This valve lets water out of a pump cylinder and shuts against 1,100 bar, 20 times a second. We fit 900 a year.

Take the seat's outer face as datum, positive in the direction of flow. The seat is a 90 degree cone that opens from 8 mm, 1.5 mm below the face, to 11 mm at the face. A fixed guide surrounds the valve: 16.5 mm inside, with a floor at 21.5 mm and a 6 mm bore running on for 24.5 mm. The spring is 13.9 mm outside, of 1.4 mm wire. It stands on the guide's floor and must be 18 mm long with the valve shut.

The lift is to be 2.5 mm, ended by a solid stop and not by the spring. At its peak the cylinder delivers 0.5 L/s past the valve. The water is clean but not treated.

Shut, the valve carries up to 110 MPa on 11 mm, or 10.5 kN. The seat's cone offers 45 mm² seen along the axis, which makes at most 233 MPa. That and the hammering call for 420 stainless, turned, hardened and ground.

The cone runs from 7 to 14 mm, beyond the seat's band at both ends, so the whole band bears and the seat wears without a step. The valve itself wears a groove there, with a step at each end; replace a valve that shows one. A 14 mm head in the 16.5 mm guide leaves 60 mm² for the water, about 8 m/s at the peak.

The head's back is the spring's seat. From it rises a 10.5 mm pilot that keeps the spring central, and whose end meets the guide's floor after 2.5 mm of lift. That is the solid stop.

A 5.75 mm stem follows, with 0.25 mm of play in the guide's bore. It is 14.5 mm deep in the bore with the valve shut and 17 mm with it open.

The model, in CadQuery:

```python
"""Outlet valve.

z = 0 is the small end of the cone, 2 mm below the seat's outer face with the valve shut; z runs with the flow.
SEAT_END, POPPET_Y and GUIDE_FLOOR are places along the pump, where the seat's outer face is at 398.
"""

import cadquery as cq

SEAT_END = 394
NOSE = 4
LIFT = 2.5
POPPET_Y = SEAT_END + NOSE - 2
OUTLET_SPRING = (13.9, 1.4, 18, 23)
POPPET_HEAD, POPPET_STEM = 5.5, 6

GUIDE_FLOOR = POPPET_Y + POPPET_HEAD + OUTLET_SPRING[2]
GUIDE_END = GUIDE_FLOOR - LIFT - POPPET_Y

# Head, with its conical seat
head = (
    cq.Workplane("XY")
    .circle(14 / 2)
    .extrude(POPPET_HEAD)
    .faces("<Z").edges().chamfer(3.5)
    .faces(">Z").edges().chamfer(0.3)
)

# Spring guide
guide = (
    cq.Workplane("XY", origin=(0, 0, POPPET_HEAD))
    .circle(10.5 / 2)
    .extrude(GUIDE_END - POPPET_HEAD)
    .faces(">Z").edges().chamfer(0.3)
)

# Stem
stem = (
    cq.Workplane("XY", origin=(0, 0, GUIDE_END))
    .circle((POPPET_STEM - 0.25) / 2)
    .extrude(38 - GUIDE_END)
    .faces(">Z").edges().chamfer(0.3)
)

result = head.union(guide).union(stem)
```
